- Last gear of a robot's forearm roll drive, fixed on the end of a hollow shaft through which cables pass.
- Datum: rear face of the shaft's rear bearing; distances run backward.
- Shaft: 59.99 mm journal ending at 4 mm, with eight M4 threads on a 51 mm circle in its end.
- The wheel also clamps the bearing's inner ring, through a shim of 0.3 to 0.7 mm.
- Pinion: 48 teeth, module 1.25, 75 mm away, meshing from 5 to 21 mm. It has two halves, 9 and 7 mm wide, sprung against opposite flanks with 1.2 kN.
- Lip seal: runs on a 70 mm track from 27 to 33 mm.
- A 42 mm cable liner passes through the middle.
- Peak torque 51 N m, reversing, in grease.
- 1,500 a year.

A 75 mm centre distance with 48 teeth leaves 72 for the wheel. At its 45 mm pitch radius, 51 N m is 1.1 kN. The pinion's springs add 1.2, so 2.3 kN can fall on the 9 mm half. By Lewis that is 2,300 / (9 × 1.25 × 0.43) = 480 MPa at the root. That calls for 42CrMo4 with induction-hardened teeth.

The blank is turned and then hobbed. A 60 mm recess, ground after hardening, centres the wheel on the journal, so the screws only clamp. Eight M4 at 4 kN hold 8 × 4,000 × 0.0255 × 0.14 = 114 N m by friction.

The recess floor seats on the shaft's end, and the rim stops 0.5 mm short of the bearing for the shim. Behind the 10 mm web, a 61 mm bore sinks the screw heads inside the 70 mm seal track, which is ground too. The web's 43 mm hole clears the liner.

CAD program (build123d, mm):

```python
"""Roll wheel. Its axis is Z, which runs forward; the rear face of the shaft's rear bearing lies at z = 100."""

import math
from collections import namedtuple
from build123d import *

Cut = namedtuple("Cut", "kind way at spots d depth rise", defaults=(0, 0, 4))
CUT = Mode.SUBTRACT
WAYS = {"+X": Vector(1, 0, 0), "-X": Vector(-1, 0, 0), "+Y": Vector(0, 1, 0), "-Y": Vector(0, -1, 0), "+Z": Vector(0, 0, 1), "-Z": Vector(0, 0, -1)}


def polar(radius, angle, u=0, v=0):
    return u + radius * math.cos(math.radians(angle)), v + radius * math.sin(math.radians(angle))


def ring(count, radius, start=0, u=0, v=0):
    return [polar(radius, start + 360 * k / count, u, v) for k in range(count)]


def oblong(u0, u1, v0, v1, radius=0):
    """Outlines are lists of corners (u, v, radius)."""
    return [(u0, v0, radius), (u1, v0, radius), (u1, v1, radius), (u0, v1, radius)]


def collar(before, d, after, start, end):
    """On a turned piece: a length of diameter d between two others."""
    return [(before, start), (d, start), (d, end), (after, end)]


LEAD_IN = 0.6
SHIM = 0.5  # chosen at assembly, it sets a bearing pair's preload
CLEAR = {3: 3.4, 4: 4.5, 5: 5.5, 6: 6.6, 8: 9, 10: 11, 12: 13.5, 16: 18}
WRIST_MODULE = 1.25
WHEEL_TEETH = 72
BACKLASH = 0.06
BEARING_BORE = 60
GEAR_COVER_BACK = 66
ROLL_BEARINGS = (100, 204)
WHEEL_D = WRIST_MODULE * (WHEEL_TEETH + 2)
ROLL_SHAFT_END = 96
GUIDE_D = 42
ROLL_WHEEL_FACE = (79, 95)
ROLL_WHEEL = ([(70, GEAR_COVER_BACK, 1), *collar(70, WHEEL_D, 66, *ROLL_WHEEL_FACE), (66, ROLL_BEARINGS[0] - SHIM, 0.4)],
              [(61, GEAR_COVER_BACK, 1), (61, 86), (GUIDE_D + 1, 86, 0.5), (GUIDE_D + 1, ROLL_SHAFT_END), (BEARING_BORE, ROLL_SHAFT_END),
               (BEARING_BORE, ROLL_BEARINGS[0] - SHIM, 0.4)])  # a recess ground to H7 centres it on the shaft's journal
ROLL_WHEEL_SCREWS = ring(8, 25.5)
ROLL_WHEEL_CUTS = {"screw holes": Cut("drill", "+Z", ROLL_SHAFT_END, ROLL_WHEEL_SCREWS, CLEAR[4], 10)}
SPIGOT_REACH = 125


def spot(way, at, u=0, v=0):
    return Vector({"X": (at, u, v), "Y": (u, at, v), "Z": (u, v, at)}[way[1]])


def facing(way, at, u=0, v=0, turn=0):
    """A place whose z points along way and whose x points along u."""
    return Plane(spot(way, at, u, v), x_dir=spot(way, 0, 1, 0), z_dir=WAYS[way]).location * Rot(0, 0, turn)


def corner_points(outline):
    """For each corner of an outline: its point, or the start, middle and end of its arc."""
    for before, (u, v, radius), after in zip([outline[-1], *outline], outline, [*outline[1:], outline[0]]):
        corner = Vector(u, v)
        a, b = (Vector(*before[:2]) - corner).normalized(), (Vector(*after[:2]) - corner).normalized()
        half = math.acos(max(a.dot(b), -1)) / 2
        leg = radius / math.tan(half)
        yield [corner + a * leg, corner + (a + b).normalized() * (radius / math.sin(half) - radius), corner + b * leg] if radius else [corner]


def sketch(way, at, outline):
    """The face inside an outline, looking along way."""
    corners = [[spot(way, at, p.X, p.Y) for p in corner] for corner in corner_points(outline)]
    edges = []
    for corner, following in zip(corners, [*corners[1:], corners[0]]):
        edges += [Edge.make_three_point_arc(*corner)] if len(corner) == 3 else []
        edges.append(Edge.make_line(corner[-1], following[0]))
    face = Face(Wire(edges))
    return face if face.normal_at().dot(WAYS[way]) > 0 else -face


def disc(way, at, d, u=0, v=0):
    return Face(Wire.make_circle(d / 2, Plane(facing(way, at, u, v))))


def turned_sides(profile):
    """The outside and the inside of a turned piece as (radius, z), with their chamfers."""
    outside, inside = profile
    loop = [*outside, *inside[::-1]]
    corners = []
    for before, (d, z, *bevel), after in zip([loop[-1], *loop], loop, [*loop[1:], loop[0]]):
        corner = Vector(d / 2, z)
        ends = [corner + (Vector(n[0] / 2, n[1]) - corner).normalized() * bevel[0] for n in (before, after)] if bevel else [corner]
        corners.append([(p.X, p.Y) for p in ends])
    return sum(corners[:len(outside)], []), sum(corners[len(outside):], [])[::-1]


def half_section(outside, inside=None):
    """The sketch that is revolved about Z."""
    outer, inner = turned_sides((outside, inside or [(0, outside[0][1]), (0, outside[-1][1])]))
    return sketch("-Y", 0, [(r, z, 0) for r, z in outer + inner[::-1]])


def cutters(cut):
    """The solids that a feature takes away."""
    way = WAYS[cut.way]
    rise = cut.rise if cut.kind in ("bore", "sink", "spigot") else 0
    top, down = cut.at + rise * sum(way), way * -(cut.depth + rise)
    if cut.kind == "face":
        (u0, v0), (u1, v1) = cut.spots
        return [Solid.extrude(sketch(cut.way, cut.at, oblong(u0, u1, v0, v1, cut.d / 2)), way * cut.rise)]
    if cut.kind == "spigot":
        return [Solid.extrude(Face(disc(cut.way, top, 2 * SPIGOT_REACH).wire(), [disc(cut.way, top, cut.d).wire()]), down)]
    if cut.kind == "seat":
        seat = Solid.revolve(half_section([(cut.d, -cut.depth), (cut.d, -LEAD_IN), (cut.d + 2 * LEAD_IN, 0)]), 360, Axis.Z)
        return [facing(cut.way, cut.at, *s) * seat for s in cut.spots]
    return [Solid.extrude(disc(cut.way, top, cut.d, *s), down) for s in cut.spots]


def machine(cuts):
    """Cuts a table of features into the part that is being built: faces, then bores, seats and holes."""
    for face in (cut for cut in cuts.values() if cut.kind == "face"):
        add(cutters(face), mode=CUT, clean=False)
    for kinds in (("bore", "spigot"), ("seat", "sink"), ("drill", "ream", "tap")):
        if solids := [solid for cut in cuts.values() if cut.kind in kinds for solid in cutters(cut)]:
            add(solids, mode=CUT, clean=False)


def tooth_gaps(module, teeth, z):
    """All that lies outside an involute wheel of 20 degrees, with a tooth on +x."""
    pitch = module * teeth / 2
    base, root, tip = pitch * math.cos(math.radians(20)), pitch - 1.25 * module, pitch + 1.1 * module
    involute = lambda r: math.degrees(math.tan(a := math.acos(min(base / r, 1))) - a)
    half = lambda r: 90 / teeth - math.degrees(BACKLASH / 2 / pitch) + involute(pitch) - involute(r)
    point = lambda r, angle: Vector(*polar(r, angle), z)
    start, edges = max(base, root), []
    for middle in (360 * k / teeth for k in range(teeth)):
        for side in (-1, 1):
            edges.append(Edge.make_three_point_arc(*(point(r, middle + side * half(r)) for r in (start, pitch, tip))))
            if start > root:
                edges.append(Edge.make_line(*(point(r, middle + side * half(r)) for r in (root, start))))
        edges.append(Edge.make_line(point(tip, middle - half(tip)), point(tip, middle + half(tip))))
        edges.append(Edge.make_line(point(root, middle + half(root)), point(root, middle + 360 / teeth - half(root))))
    return disc("+Z", z, 2 * tip + 2) - Face(Wire(edges))


def cut_teeth(module, teeth, start, end):
    extrude(tooth_gaps(module, teeth, start), end - start, mode=CUT)


with BuildPart() as wheel:
    revolve(half_section(*ROLL_WHEEL), Axis.Z)
    cut_teeth(WRIST_MODULE, WHEEL_TEETH, *ROLL_WHEEL_FACE)
    machine(ROLL_WHEEL_CUTS)

result = wheel.part
```
